Each vertical torch slide has a channel-shaped housing, and this block closes its upper end. It holds two guide rods and the top bearing of the lead screw.

Put z = 0 on the housing's end, z outward, with x = 0 in its middle and y = 0 on its back. The housing's section is 76 x 28 mm (y = 0 to -28), with 2 mm rounds on the back corners. It has M3 threads at x = 29.15 and -29.15, y = -5 and -23. Rods of 8 mm enter 6 mm deep at x = 13.5 and -13.5, y = -17.5. The screw lies at x = 0, y = -17.5; its 8 mm journal passes right through to a knob, in a bronze bush 8 x 12 x 8 mm.

Somebody will wind the knob hard into its stop. At 1 N m on a 1.75 mm lead, without friction, the screw's shoulder pushes the bush outward with 3.6 kN. There are two per machine, so 600 a year.

What decides this block is the hard-wound knob: a bush that is only pressed in would be pushed out. So the bush goes in from the housing side, into a seat 8 mm deep that stops at a floor 4 mm thick. Only a 9 mm hole for the journal goes on through. In shear the floor offers pi x 12 x 4 = 151 mm², so 3.6 kN gives 24 MPa, and the press fit carries none of it.

Bush and floor make the block 12 mm thick. The two rod seats are 6.2 mm deep, a little more than the rods need, so the rods never hold the block off its housing.

It is milled from 6061, with the rod and bush seats bored in one set-up, because any error between them would make the slide bind. The outline follows the housing. Four M3 heads are sunk into the top, out of the way of the hand on the knob.

The part in CadQuery (millimetres):

```python
"""Lift block."""

import cadquery as cq

CLEARANCE = {3: 3.4, 4: 4.5, 5: 5.5, 6: 6.6, 8: 9}
COUNTERBORE = {3: (6, 3.4), 4: (8, 4.4), 5: (9.5, 5.5), 6: (11, 6.5)}
LEAD_IN = 0.3
EDGE = 0.6
SLIDE_T = 28
SLIDE_ROOM = 40.6
SLIDE_AXIS = -17.5
BLOCK_T = 12
SLIDE_ROUND = 2
LIFT_WIDTH = 76
ROD_D, ROD_X, ROD_SEATS = 8, 13.5, (3, 6)
SCREW_JOURNAL = 8
SCREW_BUSH = 12
SCREW_BUSH_L = 8  # the floor of its seat takes the screw's thrust

SLIDE_SCREWS = [(s * (LIFT_WIDTH + SLIDE_ROOM) / 4, y) for s in (-1, 1) for y in (-5, 5 - SLIDE_T)]
ROD_PLACES = [(x, SLIDE_AXIS) for x in (-ROD_X, ROD_X)]

# The section that housing, block and plate share, rounded along the back
block = (
    cq.Workplane("XY")
    .center(0, -SLIDE_T / 2)
    .rect(LIFT_WIDTH, SLIDE_T)
    .extrude(BLOCK_T)
    .edges("|Z and >Y")
    .fillet(SLIDE_ROUND)
    .faces(">Z")
    .edges()
    .chamfer(EDGE)
)

# Bored H7 seats with flat floors, open at the bottom
bush_seat = cq.Workplane("XY").center(0, SLIDE_AXIS).circle(SCREW_BUSH / 2).extrude(SCREW_BUSH_L)
rod_seats = cq.Workplane("XY").pushPoints(ROD_PLACES).circle(ROD_D / 2).extrude(ROD_SEATS[1] + 0.2)
block = (
    block.cut(bush_seat)
    .cut(rod_seats)
    .faces("<Z")
    .edges("%CIRCLE")
    .filter(lambda e: e.IsClosed())
    .chamfer(LEAD_IN)
)

# Passage for the screw's journal
journal_hole = (
    cq.Workplane("XY").center(0, SLIDE_AXIS).circle(CLEARANCE[SCREW_JOURNAL] / 2).extrude(BLOCK_T)
)
block = block.cut(journal_hole)

# Counterbored slide screws, from the top
result = (
    block.faces(">Z")
    .workplane(origin=(0, 0, BLOCK_T))
    .pushPoints(SLIDE_SCREWS)
    .cboreHole(CLEARANCE[3], *COUNTERBORE[3])
)
```
